Between a motor's wound core and its aluminium flange, this piece sets their distance at 1.6 mm, backs three crossover wires and holds three 0.6 x 2 mm terminal pins. With the core's coated face as datum, a 9.6 mm tube with a flat 4.56 mm from the axis at 90° passes through the middle, the 0.2 mm crossovers run round an 11.3 mm circle up to 0.82 mm high, and the pins stand from 1.6 to 3.6 mm at x = -2.5, 0 and 2.5, y = -5.75. They rise through a flange window 7.2 x 2.4 mm, centred at y = -6.05, into the 0.9 mm holes of a board whose underside is at 3.05; the phase leads come up on the side away from the axis and are soldered round the pins below the board, beside a winding that can reach 120 °C, in 20,000 motors a year.

Soldering on the pins and a 120 °C winding call for a plastic that keeps its shape when hot, and the pins must be insulated from one another. PPS with 40% glass does both. At 20,000 a year it is moulded directly round the pins.

The ring is 1.6 mm high, the spacing asked for, and 11.3 mm outside to back the crossovers. Its 9.7 mm bore clears the tube by 0.05 all round. The flat clears by 0.1, which lets the ring turn 4.3° either way and moves the pins 0.43 mm sideways, where the board's holes leave them 0.15. So the flat only sets the ring roughly: a jig that takes its angle from the core's own flat must hold the pins in line while the ring is bonded to the core. The core's flat has 0.04 of play on the tube's, which still lets the core turn 1.8° either way and moves the pins 0.18 mm. So a second jig, set in the flange where the board will lie, must hold the pins while the core is bonded to the tube.

The pin block, 6.6 x 1.5 x 0.8 mm, sits on top of the ring and overhangs it. The crossovers pass underneath with nearly 0.8 mm to spare. In the window the block has 0.3 mm at each end and 0.15 behind, but 0.75 in front, where the leads rise.

Each pin is held over 0.8 mm and stands 1.2 mm proud. Of that, 0.65 lies below the board for the wrapped lead.

The model, in build123d:

```python
"""Terminal carrier. The ring backs the crossovers and spaces the stack from the flange; the block holds the pins"""

from build123d import *

FACE_Z = 13  # mounting face of the base, over the output face
SHEETS = 16  # with the end sheet
SHEET_T = 0.35
STACK_H = SHEETS * SHEET_T
STACK_Z = 3.3
STACK_TOP = STACK_Z + STACK_H
STATOR_FLAT = 4.6  # from the axis; clocks the stack
EPOXY_T = 0.1
WEB_T = 2.4  # over the channel, where the terminal carrier stops
TUBE_PLAY = 0.08  # bond gap in the punched bore
TUBE_FLAT = STATOR_FLAT - TUBE_PLAY / 2
FOOT_D = 9.6  # of the tube, in the channel
PAD_PITCH = 2.5
PAD_XS = (-PAD_PITCH, 0, PAD_PITCH)
INNER_PAD_Y = -5.75
CARRIER_Z = STACK_TOP + EPOXY_T
RING_H = FACE_Z - WEB_T - CARRIER_Z  # +/-0.05, as it sets the stack's height over the hub
RING_D = 11.3  # the crossovers lie round it
RING_BORE = FOOT_D + 0.1
RING_FLAT = TUBE_FLAT + 0.1
BLOCK = (6.6, 1.5)
BLOCK_H = 0.8
BLOCK_R = 0.6
CARRIER_LEAD_IN = 0.2
PIN_D = 0.6
FINE_EDGE = 0.1
UP = (Align.CENTER, Align.CENTER, Align.MIN)
PIN_PLACES = [(x, INNER_PAD_Y) for x in PAD_XS]


def flatted_bore(d, flat):
    """A bore with a flat toward +y."""
    with BuildSketch() as bore:
        Circle(d / 2)
        split(bisect_by=Plane.XZ.offset(-flat))
    return bore.sketch


with BuildPart() as carrier:
    with BuildSketch():
        Circle(RING_D / 2)
        add(flatted_bore(RING_BORE, RING_FLAT), mode=Mode.SUBTRACT)
    extrude(amount=RING_H)
    foot, top = (carrier.faces().sort_by(Axis.Z)[k] for k in (0, -1))
    chamfer(top.inner_wires()[0].edges(), FINE_EDGE)
    chamfer(foot.outer_wire().edges(), FINE_EDGE)
    with BuildSketch(Plane.XY.offset(RING_H)):
        with Locations((0, INNER_PAD_Y)):
            RectangleRounded(*BLOCK, BLOCK_R)
    extrude(amount=BLOCK_H)
    chamfer(carrier.edges().group_by(Axis.Z)[-1], CARRIER_LEAD_IN)
    with Locations(*[(x, y, RING_H) for x, y in PIN_PLACES]):
        Cylinder(PIN_D / 2, BLOCK_H, align=UP, mode=Mode.SUBTRACT)

result = carrier.part
```
